A camera looks straight up through this shell, the top of a clear 68 mm ball that people throw. Datum: ball centre, z up along the lens.

The lower half meets it at z = 0. Its lip has radii of 31.6 to 32.7 mm and is 2.4 mm high. Four 2.2 mm screws come up from it at radius 29.3, at 45° + 90°, and enter by 6.5 mm.

The electronics stand in a soft boot with four pillars at the same headings. Their tops lie at z = 0, and each has a stud 3.4 mm across and 3 mm high, at radius 22.3. This part has to hold the pillars down. In the worst landing the 32 g core pushes up with 250 N.

The lens ends at z = 15.8 and sees 100°. Nothing may stand in that view, and the window should have no marks. Quantity: 10,000 a year.

The window sets the rules, so the dome is plain clear polycarbonate, 2.4 mm thick, and everything else stays near the rim. I gate it at the seam, because a sprue at the pole would leave its mark in front of the lens.

The edge of a 100° view meets the inner wall about 15 mm from the axis. The nearest feature stands at 19 mm.

Four hollow posts come down to the seam and press on the pillars. Each is 6 mm across with a 3.6 mm bore that takes the stud with 0.1 mm play, so a pillar can't slide away. The push of 250 / 4 = 63 N loads the post's end at about 4 MPa. A 1.2 mm web ties each post to the screw boss behind it.

The bosses are 4.8 mm across, with pilot holes 11 mm deep for the 6.5 mm of screw. A rebate takes the lip with 0.2 mm play.

The part in CadQuery (millimetres):

```python
"""Small upper half. Dome along +z, with four screw bosses, each webbed to a hollow post that keeps the boot down."""

import math
import cadquery as cq

BORE_DRAFT = 0.6
BALL_R = 90
WALL = 2.5
ROOM_R = BALL_R - WALL
ROOT_R = ROOM_R + 1  # only a default of seam_boss; this part's bosses are rooted at SMALL_ROOT_R
SEAM_SCREW_R = 83
TAP22_PILOT = 1.9
SMALL_R, SMALL_WALL = 34, 2.4
SMALL_ROOM_R = SMALL_R - SMALL_WALL
SMALL_ROOT_R = SMALL_R - SMALL_WALL / 2
SMALL_LIP_WALL, SMALL_LAP, SMALL_LAP_PLAY = 1.1, 2.4, 0.2
SMALL_SCREWS, SMALL_SCREW_R, SMALL_SCREW_START, SMALL_BOSS_D, SMALL_PILOT_DEPTH = 4, 29.3, 45, 4.8, 11
KEEPER_R = 22.3
KEEPER_D = 6
KEEPER_BORE = 3.6
KEEPER_WEB = 1.2


def slope(angle):
    return math.tan(math.radians(angle))


def turn(body, angle):
    return body.rotate((0, 0, 0), (0, 0, 1), angle)


def peg(diameter, start, end, draft):
    """A round along z that has its diameter at start and grows by the draft toward end."""
    return ring((0, start), (diameter / 2, start), (diameter / 2 + abs(end - start) * slope(draft), end), (0, end))


def wedge(width, start, end, draft, length):
    """A bar from x = 0 to length that has its width at the height start and grows by the draft toward end."""
    far = width / 2 + abs(end - start) * slope(draft)
    return (
        cq.Workplane("YZ")
        .polyline([(-width / 2, start), (width / 2, start), (far, end), (-far, end)])
        .close()
        .extrude(length)
    )


def dome(outer, inner=0):
    """Half a ball above z = 0, hollow if it has an inner radius."""
    middle = outer * math.sqrt(0.5)
    body = (
        cq.Workplane("XZ")
        .lineTo(outer, 0)
        .threePointArc((middle, middle), (0, outer))
        .close()
        .revolve(360, (0, 0, 0), (0, 1, 0))
    )
    return body.cut(dome(inner)) if inner else body


def ring(*corners):
    """The body of revolution about z of an outline of (radius, z) corners."""
    return cq.Workplane("XZ").polyline(corners).close().revolve(360, (0, 0, 0), (0, 1, 0))


def seam_boss(diameter, start, at=SEAM_SCREW_R, root_r=ROOT_R):
    """A drafted column at +x, webbed to the wall, from start up into the dome."""
    height = 0.7 * root_r
    root = diameter + 2 * height * slope(BORE_DRAFT)
    column = (
        cq.Workplane(cq.Plane((0, 0, start + height), (1, 0, 0), (0, 0, -1)))
        .moveTo(at, -root / 2)
        .hLine(root + WALL)
        .vLine(root)
        .hLine(-root - WALL)
        .threePointArc((at - root / 2, 0), (at, -root / 2))
        .close()
        .extrude(height, taper=BORE_DRAFT)
    )
    return column.intersect(turn(dome(root_r), 180))


def small_lip(play):
    """The small ball's lip, standing on the seam; with play, the rebate for it."""
    inner, outer, top = SMALL_ROOM_R - 1.5 * play, SMALL_ROOM_R + SMALL_LIP_WALL + play, SMALL_LAP + play
    lean = top * slope(BORE_DRAFT)
    return ring((inner, 0), (outer, 0), (outer - lean, top - 0.3), (outer - 0.3, top), (inner + lean, top))


keeper = (
    peg(KEEPER_D, 0, SMALL_R, BORE_DRAFT)
    .union(wedge(KEEPER_WEB, 0, SMALL_R, BORE_DRAFT, SMALL_SCREW_R - KEEPER_R))
    .cut(peg(KEEPER_BORE, 0, SMALL_R, -BORE_DRAFT))
    .cut(ring((0, 0), (KEEPER_BORE / 2 + 0.3, 0), (KEEPER_BORE / 2 - 0.1, 0.4), (0, 0.4)))
    .translate((KEEPER_R, 0, 0))
    .intersect(turn(dome(SMALL_ROOT_R), 180))
)
boss = seam_boss(SMALL_BOSS_D, 0, SMALL_SCREW_R, SMALL_ROOT_R)
pilot = peg(TAP22_PILOT, 0, SMALL_PILOT_DEPTH, -BORE_DRAFT).translate((SMALL_SCREW_R, 0, 0))

part = dome(SMALL_R, SMALL_ROOM_R)
for i in range(SMALL_SCREWS):
    angle = SMALL_SCREW_START + i * 360 / SMALL_SCREWS
    part = part.union(turn(boss, angle)).union(turn(keeper, angle)).cut(turn(pilot, angle))

result = part.cut(small_lip(SMALL_LAP_PLAY))
```
